Behind this panel a steel yoke moves up and down with 1.9 kN. The panel keeps people out, and it is on the machine's visible front.

Datum: the machine's middle, and the centre line of the lower of two level rails.

- The rails are 45 mm high, with centre lines 510 mm apart. The panel lies against their rear faces. Slots on both centre lines take M6 screws.
- Corner brackets occupy both ends of each rail's rear face, from 238 mm off the middle outward.
- Between the rails, side covers stand 280 mm to either side of the middle. The opening should be closed up to them.
- The yoke passes 22 mm behind the panel's rear face and must never be touched, even if someone leans on the panel with 100 N.

Dry, indoors. We build 10 machines a year.

What sets the thickness is the 22 mm to the yoke. Taken as a strip 558 mm wide between screws 510 mm apart, 2 mm aluminium gives about 11 mm under 100 N. A 1.5 mm sheet would give 25 mm and touch. So it is 2 mm, laser-cut and powder-coated for the visible front.

It stays flat. Between the rails it is 558 mm wide, 1 mm short of the cover on each side. Where it overlaps the rails it narrows to 472 mm, and that clears the corner brackets by 2 mm at each end. These tabs run 12 mm past each slot's centre line, enough metal around the screw holes.

Four 6.6 mm holes sit on the slot lines, 200 mm either side of the middle. The screws can slide along the slots, so close holes do no harm. All corners are rounded to 2 mm, for the fitter's hands and for the coating.

The part in CadQuery (millimetres):

```python
"""Front panel. x = 0 is the machine's middle; y is the height over the floor, with the lower rail's centre line at y = 142.5."""

import cadquery as cq

PROFILE = 45
HALF = PROFILE / 2
CLEAR = {4: 4.5, 5: 5.5, 6: 6.6, 8: 9, 10: 11, 12: 13}
PANEL_T = 2
WIDTH = 650
BASE_Z = 142.5
RAIL_Z = 652.5
IN_X = WIDTH / 2 - PROFILE
BAY_LOW, BAY_HIGH = BASE_Z + HALF, RAIL_Z - HALF
GUSSET = 42
INNER_W = 2 * IN_X - 2
PANEL_SCREW_X = 200
PANEL_LAP = 12
TAB_X = IN_X - GUSSET - 2

right = [(TAB_X, BASE_Z - PANEL_LAP), (TAB_X, BAY_LOW), (INNER_W / 2, BAY_LOW), (INNER_W / 2, BAY_HIGH), (TAB_X, BAY_HIGH), (TAB_X, RAIL_Z + PANEL_LAP)]
panel = (
    cq.Workplane("XY")
    .polyline(right + [(-x, z) for x, z in reversed(right)])
    .close()
    .extrude(PANEL_T)
    .edges("|Z")
    .fillet(2)
    .faces(">Z")
    .workplane(origin=(0, (BASE_Z + RAIL_Z) / 2, 0))
    .rect(2 * PANEL_SCREW_X, RAIL_Z - BASE_Z, forConstruction=True)
    .vertices()
    .hole(CLEAR[6])
)

result = panel
```
